The rounded hood of a small tracked carrier is made in two plastic halves, glued along the middle. People lift the front by the hood's rim, and this piece keeps the seam from opening there. It also stops the radio receiver from sliding out backward. Take the seam and the rim's underside as datums, on the flat rear face of the rim, which is 12 mm high. Pilot holes for 2.9 mm tapping screws lie 5 mm above the underside, 6 mm to the left of the seam and 62 mm to the right. The receiver hangs under the rim, 45 mm wide and 12 mm high, centred 46 mm to the right. Lifting can pull the halves apart with 90 N. Hands touch this place often. Two are needed a year.

A flat strip across the seam does both jobs. I cut it by laser from 1.5 mm 5052-H32 sheet, which needs no tooling and doesn't rust on damp days. At a screw hole the section is (12 - 3.4) x 1.5 mm, so 90 N gives a mean of 7 MPa. Thickness is therefore a matter of handling, not strength.

The strip is 80 x 12 mm, with two 3.4 mm holes 68 mm apart. They sit 2 mm above its middle, so the lower edge hangs 3 mm below the rim. That is enough to stand behind the receiver's upper edge.

The corners have 3 mm radius, and the piece is tumbled after cutting, because a hand that lifts the rim closes round this edge.

The part in CadQuery (millimetres):

```python
"""Receiver strap. Ties the hood's halves together at the rim, and backs the receiver.

The origin is the strip's middle, on the rim's rear face, 28 mm to the right of the seam and 3 mm above the rim's underside.
x runs to the right, y up and z backward. RIM_STRAP_Z and RIM_SCREW_Z are heights above the bottom of the carrier's basket; the rim's underside is at 182.
"""

import cadquery as cq

PLATE_R = 3
RIM_STRAP = (80, 12, 1.5)
RIM_STRAP_Z = 185
RIM_SCREWS = 68
RIM_SCREW_Z = 187
CLEAR = {3: 3.4, 4: 4.5, 5: 5.5}

strap = (
    cq.Workplane("XY")
    .box(*RIM_STRAP, centered=(True, True, False))
    .edges("|Z")
    .fillet(PLATE_R)
)
screws = (
    cq.Workplane("XY")
    .pushPoints([(s * RIM_SCREWS / 2, RIM_SCREW_Z - RIM_STRAP_Z) for s in (1, -1)])
    .circle(CLEAR[3] / 2)
    .extrude(RIM_STRAP[2])
)

result = strap.cut(screws)
```
